This is the visible top lid of a round robot vacuum. The user lifts it off by hand, without tools, to reach the dust bin.

Heights are from the floor; positions are from the robot's centre, with y to the rear. The lid rests on a deck at 86 mm. Four magnets, 6 × 2 mm, lie flush in the deck at x ±88, y −118 and x ±110, y 105. Behind y = 14 the rear wall ends in a shoulder at 76.8 mm, of radius 171.4 mm, which the lid should continue. The wall's front ends rise beside the lid to its top: their rear edges lean from y 13.7 at 77 mm to y 7.7 at 84.5 mm, and their inner faces have a radius of 161.7 mm. Ahead, the bumper's lip has an inner radius of 163.5 mm about y −5, and moves back 4 mm. A knock on its flank also swings it by up to 0.8°, which brings its rear end on that side 1.8 mm inward.

Leave openings for a trim ring of radius 46.5 mm about y 4, and for a button panel 37 mm wide that runs from the ring to y 88. Two charging frames, 27 mm wide at x ±77.6, rise to 82 mm at the rear. A lidar looks out at 93.3 mm; stay 2 mm below that.

Since the lid is lifted off by hand, it has no hinge or catch. Four 6 × 2 mm magnets are glued into its underside, opposite those of the deck. Their bosses stand 0.8 mm below the 3.2 mm plate, so the lid rests on four defined places, and 1.6 to 2 mm of plastic hides each magnet.

The top lies at 90 mm, 3.3 mm under the lidar's line of sight. At the rear a skirt about 2 mm thick comes down to 77.2 mm, which leaves a 0.4 mm seam over the wall's shoulder. Notches clear the charging frames by 0.3 mm.

At the front the edge is cut back to a radius of about 161 mm and bevelled, so the bumper can come back without touching it. The ring and the button panel each have about 0.4 mm of gap.

It is injection moulded in ABS from a polished mould, which gives the visible face its gloss. The gate sits under the rear rim, out of sight.

The part in CadQuery (millimetres):

```python
"""Lid."""

import math
import cadquery as cq

SIDES = (1, -1)  # left and right
DRAFT = 0.6
SEAM = 77
DECK = 86
LID_TOP = 90
LID_T = 3.2
LID_FRONT_R = 161
SEAM_LINE = [(14, SEAM), (8, 84.5), (7.6, 95)]  # y and z of the lid's seam as it rises over the rear wall's ends
LID_OUTSIDE = [(171.35, SEAM + 0.2), (170, 87.7), (152, LID_TOP)]
MAGNETS, MAGNET_D, MAGNET_H = [(88, -118), (110, 105)], 6, 2  # each side
CONTACT_ANGLE = 152
CONTACT_R = 165.3
BEZEL = (27, 17.5)
BEZEL_Z = 73.3
TURRET_Y = 4
TRIM_OUT = 46.5
DISH_R = 53
PANEL_W = 37
PANEL_END = 88


def both(points):
    """The points on the left, then their twins on the right."""
    return [(side * x, y) for side in SIDES for x, y in points]


def turn(points, y=0):
    """The (r, z) section turned about an upright axis."""
    return cq.Workplane("XZ", origin=(0, y, 0)).polyline(points).close().revolve(360, (0, 0, 0), (0, 1, 0))


under = LID_TOP - LID_T
section = [
    (0, under), (152, under), (157, DECK + 0.3), (164.7, DECK + 0.3), (168.3, 82.8), (169.2, SEAM + 0.2),
    *LID_OUTSIDE, (0, LID_TOP),
]
profile = (
    cq.Sketch()
    .polygon(section + section[:1])
    .vertices(cq.selectors.BoxSelector((164, 82, -1), (169, 87, 1)))
    .fillet(1.5)
    .reset()
    .vertices(cq.selectors.NearestToPointSelector((170, 87.7, 0)))
    .fillet(7.5)
    .reset()
    .vertices(cq.selectors.NearestToPointSelector((152, LID_TOP, 0)))
    .fillet(50)
    .reset()
)
lid = cq.Workplane("XZ").placeSketch(profile).revolve(360, (0, 0, 0), (0, 1, 0))

# All that lies outside the lid's front edge and ahead of its seam
ahead_of_seam = (
    cq.Workplane("YZ")
    .polyline([(-200, SEAM - 1), (SEAM_LINE[0][0] + 0.8, SEAM - 1), *SEAM_LINE[1:], (-200, 95)])
    .close()
    .extrude(200, both=True)
    .cut(cq.Workplane(origin=(0, 0, SEAM - 2)).circle(LID_FRONT_R + 0.3).extrude(98 - SEAM, taper=DRAFT))
)
lid = lid.cut(ahead_of_seam)

# front bevel
bevel = turn([(158, LID_TOP + 0.05), (170, 86.6), (170, 92), (158, 92)], 6)
lid = lid.cut(bevel.intersect(cq.Workplane(origin=(0, -85, 87.5)).box(380, 210, 15)))

# turret dish
lid = lid.union(
    turn([(0, under + 0.5), (0, DECK + 0.2), (TRIM_OUT + 2.5, DECK + 0.2), (DISH_R + 3, under + 0.5)], TURRET_Y)
)
lid = lid.cut(
    turn(
        [(0, 80), (TRIM_OUT + 0.3, 80), (TRIM_OUT + 0.4, 88.2), (DISH_R, LID_TOP), (DISH_R, 92), (0, 92)],
        TURRET_Y,
    )
)

# panel opening
panel_plan = cq.Sketch().rect(PANEL_W + 0.8, PANEL_END + 0.8 - 40 - 0.4).vertices().fillet(7.4)
lid = lid.cut(
    cq.Workplane(origin=(0, (40 + PANEL_END + 0.4) / 2, LID_TOP))
    .placeSketch(panel_plan)
    .extrude(DECK - LID_TOP, taper=1)
)

# contact bezels
contact_x = CONTACT_R * math.sin(math.radians(CONTACT_ANGLE))
lid = lid.cut(
    cq.Workplane(origin=(0, 155, BEZEL_Z))
    .pushPoints(both([(contact_x, 0)]))
    .box(BEZEL[0] + 0.6, 50, BEZEL[1] + 0.6)
    .edges("|Y")
    .fillet(5.3)
)

# magnets
lid = lid.union(
    cq.Workplane(origin=(0, 0, under))
    .pushPoints(both(MAGNETS))
    .circle((MAGNET_D + 2.6) / 2)
    .extrude(DECK - under, taper=DRAFT)
)
lid = lid.cut(
    cq.Workplane(origin=(0, 0, DECK)).pushPoints(both(MAGNETS)).circle((MAGNET_D + 0.1) / 2).extrude(MAGNET_H)
)

result = lid
```
